- Holds a small gear shaft in a robot's wrist and lets the fitter set the play of the gears at its two ends.
- Distances are along the shaft from the wrist's bending axis.
- Housing: bore 20 H7, from 14 to 58.
- Shaft bearings: two of 8 × 16 × 5, at 20 to 25 and 53 to 58. Each is pressed onto the shaft by its inner ring, the second with this piece already in place. The front one takes up to 450 N.
- Spur pinion ahead of 60: its distance from its gear must be adjustable by 0.2 mm either way.
- Bevel wheel behind: needs 1 mm of shift either way along the shaft.
- Access: a slot at 42.5, through which a 2 mm pin can swing 40 degrees and slide 1.4 mm either way. An M6 screw at 33 locks the setting from below.
- 1,000 a year.

One piece does both settings: turned, it moves the shaft sideways, and slid, it moves it lengthwise. The outside is 19.98 mm, so it does both by hand in the 20 H7 bore.

The bores lie 0.3 mm off the outside's axis. A turn of 42 degrees gives the 0.2 mm asked for. The pin can swing only 40 degrees at a time, so five 2 mm holes, 30 degrees apart, let the fitter take a new hold.

Each end has a 16.03 mm seat, 5 deep. The bearings slip in against shoulders, with retaining compound. Between them the bore is 13.5 mm, which leaves at least 2.9 mm of wall under the locking screw; at the seats it is 1.7 mm.

C45 stands the screw's point and those thin ends. It is turned in two settings, the second one 0.3 mm off centre. There a hooked boring bar reaches the far seat through the 13.5 mm bore, which keeps the two seats in line.

The model, in CadQuery:

```python
"""Eccentric sleeve."""

import cadquery as cq

LEAD = 0.5  # lead-in chamfer of seats and spigots

TOMMY_X = 42.5  # from the wrist's bending axis
ECCENTRIC = 0.3
SIDE_BORE_D = 20
SMALL_SEAT = 16.03
SIDE_BEARINGS_X, SIDE_END = (20, 53), 58
ECCENTRIC_D = SIDE_BORE_D - 0.02
# (diameter, level)
ECCENTRIC_BORES = [(0, SIDE_BEARINGS_X[0]), (16.6, SIDE_BEARINGS_X[0]), (SMALL_SEAT, SIDE_BEARINGS_X[0] + 0.3), (SMALL_SEAT, SIDE_BEARINGS_X[0] + 5), (13.5, SIDE_BEARINGS_X[0] + 5),
                   (13.5, SIDE_BEARINGS_X[1]), (SMALL_SEAT, SIDE_BEARINGS_X[1]), (SMALL_SEAT, SIDE_END - 0.3), (16.6, SIDE_END), (0, SIDE_END)]
TOMMY_D, TOMMY_DEPTH, TOMMY_TURNS = 2, 4, (-60, -30, 0, 30, 60)

sleeve = (
    cq.Workplane("YZ", origin=(SIDE_BEARINGS_X[0], 0, 0))
    .circle(ECCENTRIC_D / 2)
    .extrude(SIDE_END - SIDE_BEARINGS_X[0])
    .faces("<X")
    .chamfer(LEAD)
)

bores = (
    cq.Workplane("XY", origin=(0, 0, -ECCENTRIC))
    .polyline([(x, d / 2) for d, x in ECCENTRIC_BORES])
    .close()
    .revolve(360, (0, 0, 0), (1, 0, 0))
)
sleeve = sleeve.cut(bores)

tommy_hole = (
    cq.Workplane("XZ", origin=(TOMMY_X, -SIDE_BORE_D / 2, 0))
    .circle(TOMMY_D / 2)
    .extrude(-TOMMY_DEPTH)
)
for a in TOMMY_TURNS:
    sleeve = sleeve.cut(tommy_hole.rotate((0, 0, 0), (1, 0, 0), a))

result = sleeve
```
